- Upright of a spray fork that hangs under a drone's motor. It holds two side branches with a nozzle each; liquid runs in hoses outside it.
- Datum: the arm's axis; distances run downward.
- Top: a rubber mount with an 18.25 mm socket from 43 to 72 mm, and an M4 cross bolt at 58 mm.
- Two 15.9 mm round branches meet it at 222 mm, on opposite sides, sloping down 8.4° and 19.4°. They are welded on.
- A 19 mm round clip holds a hose tee, centred at 178 mm.
- Nozzle tips are at 359 mm, up to 210 mm to one side. A snag puts 30 N there in any level direction.
- Pesticide, washing and vibration.
- Yearly need: 9,600.

A snagged nozzle bends this upright and twists it, and a round tube is good at both. I use 6063-T6, 19.05 x 1.2 mm, because it welds well and the size is stocked. It is 0.8 mm over the rubber socket, which therefore grips it.

At the mouth of the mount the snag gives 30 N x 287 mm = 8.6 N m, or 30 MPa; with the twist from a nozzle 210 mm out it is 36 MPa. Should the rubber pass the whole moment on to the bolt hole, the stress there would be about 47 MPa. Near the welds, where heat softens the metal, bending is only about half of that at the mount.

The tube runs from 43 to 236 mm, 193 mm in all. The lower end leaves about 2 mm of metal under the steeper branch for the weld. One 4.5 mm cross hole takes the bolt. It is sawn and drilled, and anodised only after welding, since the oxide would spoil the weld.

The model, in CadQuery:

```python
"""Drop rod."""

import cadquery as cq

CLEAR = {3: 3.4, 4: 4.5, 5: 5.5}
ROD_D = 19.05
ROD_WALL = 1.2
ROD_TOP = -43
ROD_LOW = -236
ROD_BOLT_Z = -58


def tube(d, wall, start, end):
    return (
        cq.Workplane("XY", origin=(0, 0, start))
        .circle(d / 2)
        .circle(d / 2 - wall)
        .extrude(end - start)
    )


def drop_rod_holes():
    return (
        cq.Workplane("XZ", origin=(0, 0, ROD_BOLT_Z))
        .circle(CLEAR[4] / 2)
        .extrude(ROD_D, both=True)
    )


result = tube(ROD_D, ROD_WALL, ROD_LOW, ROD_TOP).cut(drop_rod_holes())
```
